- Job: gives the balancer a place to add small weights at each end of a motor rotor, so that the finished shaft reaches G2.5. One ring sits at each end, the second turned round.
- Speed: up to 24,000 rpm, in a motor that warms up.
- Shaft: case-hardened steel, seat 40.07 mm in diameter. The ring must stay tight and central on it at all speeds.
- Axial position: from the rotor core's end face, taken as zero, to the seat's end at 17 mm. At the front a shaft shoulder of 47 mm stands there.
- Rotor cage: its end ring stands on the core's face, 10 mm high, with a bore of 49 mm at the face. Don't touch it.
- Winding ends surround the ring, with a bore of 67 mm.
- Weights are fitted from the side facing away from the core.
- Quantity: 3,000 a year.

Grip at speed decides this part. I turn it from 42CrMo4 with a 40 H7 bore and shrink it onto the 40.07 mm seat, which leaves at least 0.045 mm of grip. At 24,000 rpm the spin adds a mean hoop stress of less than 7,850 × (2,513 × 0.032)² = 51 MPa, which opens the bore by 0.01 mm at most. Steel also grows with the shaft. An aluminium ring could lose 0.045 mm when 0.045 / (40 × 0.000012) = 94 K warmer.

The hub is 48 mm across and passes inside the cage's end ring with 0.5 mm a side. It carries a flange 64 mm across and 6 mm thick, which stands 1 mm clear of the cage and 1.5 mm inside the winding.

Twelve M5 holes go through the flange on a 55 mm circle and take grub screws. One gram there pulls with 0.001 × 0.0275 × 2,513² = 174 N, little for an M5 thread. The holes clear the hub by 1 mm and leave 2 mm of metal outside.

The part in build123d (millimetres):

```python
"""Balance ring. One at each end of the rotor; grub screws in them bring the finished shaft to G2.5.

Z starts at the flange's outer face and runs toward the rotor core, whose end face is at Z = 17.
"""

from math import cos, radians, sin
from typing import NamedTuple
from build123d import *

EDGE = 0.5
PITCH = {3: 0.5, 4: 0.7, 5: 0.8, 6: 1, 8: 1.25}
REARWARD = (0, 0, 1)
ROTOR_BORE = 40
END_RING_D = (49, 64)
BALANCE_L, BALANCE_T = 17, 6


class Holes(NamedTuple):
    """A line of a piece's hole table. With a pitch, d and depth are the thread's, and drill is the core hole's depth."""
    name: str
    places: list
    along: tuple
    d: float
    depth: float
    pitch: float = 0
    drill: float = 0
    counterbore: tuple = ()
    countersink: float = 0


def tapped(name, places, along, d, depth, pitch=0, drill=0):
    pitch = pitch or PITCH[d]
    return Holes(name, places, along, d, depth, pitch, drill or depth + 3 * pitch)


def polar(r, angle, z=0):
    return r * cos(radians(angle)), r * sin(radians(angle)), z


def bolt_circle(pcd, count, z=0, start=0):
    return [polar(pcd / 2, start + 360 * k / count, z) for k in range(count)]


def drill(table):
    """Cuts a hole table into the piece that is being built."""
    down = dict(align=(Align.CENTER, Align.CENTER, Align.MAX), mode=Mode.SUBTRACT)
    for h in table:
        with Locations(*[Plane(p, z_dir=-Vector(h.along)) for p in h.places]):
            Cylinder(h.d / 2, h.depth, **down)
            if h.drill > h.depth:
                Cylinder((h.d - h.pitch) / 2, h.drill, **down)
            if h.counterbore:
                Cylinder(h.counterbore[0] / 2, h.counterbore[1], **down)
            if h.countersink:
                Cone(h.d / 2, h.countersink / 2, (h.countersink - h.d) / 2, **down)


class Turned(NamedTuple):
    """A turned shape. Steps are (diameter, to z), or (from diameter, to diameter, to z) for a cone; grooves are (root diameter, from z, to z)."""
    outside: list
    inside: list
    grooves: list = []
    recesses: list = []
    edge: float = EDGE

    def outline(self):
        """(diameter, z) round the half section, rearward along the outside first, with its square edges broken."""
        sides = []
        for steps in (self.outside, self.inside):
            starts = [0, *(step[-1] for step in steps)]
            sides.append([p for z, step in zip(starts, steps) for p in ((step[0], z), (step[-2], step[-1]))])
        points, broken = list(dict.fromkeys(sides[0] + sides[1][::-1])), []
        for before, (d, z), after in zip(points[-1:] + points, points, points[1:] + points[:1]):
            a, b = (Vector((p[0] - d) / 2, p[1] - z) for p in (before, after))
            open_edge = d and ((d, z) in sides[0] or z in (0, self.outside[-1][-1]))
            square = open_edge and abs(a.dot(b)) < 1e-6 and a.cross(b).Z < 0 and min(a.length, b.length) > 1.9 * self.edge
            cuts = [v.normalized() * self.edge for v in (a, b)] if square and self.edge else [Vector()]
            broken += [(round(d + 2 * v.X, 4), round(z + v.Y, 4)) for v in cuts]
        return broken

    def section(self):
        with BuildSketch(Plane.XZ) as half:
            Polygon(*[(d / 2, z) for d, z in self.outline()], align=None)
            for side, grooves in ((Align.MIN, self.grooves), (Align.MAX, self.recesses)):
                for d, start, end in grooves:
                    with Locations((d / 2, start)):
                        Rectangle(d / 2, end - start, align=(side, Align.MIN), mode=Mode.SUBTRACT)
        return half.sketch


BALANCE_RING = Turned([(END_RING_D[1], BALANCE_T), (END_RING_D[0] - 1, BALANCE_L)], [(ROTOR_BORE, BALANCE_L)])  # steel, to grow with the shaft
BALANCE_HOLES = tapped("balancing holes", bolt_circle(55, 12), REARWARD, 5, BALANCE_T, drill=BALANCE_T)
shape = BALANCE_RING
holes = [BALANCE_HOLES]
flats = None

with BuildPart() as piece:
    revolve(shape.section(), Axis.Z)
    drill(holes)
    if flats:
        across, start, end = flats
        with Locations((0, 0, start)), PolarLocations(across / 2, 2):
            Box(across, 2 * across, end - start, align=(Align.MIN, Align.CENTER, Align.MIN), mode=Mode.SUBTRACT)

result = piece.part
```
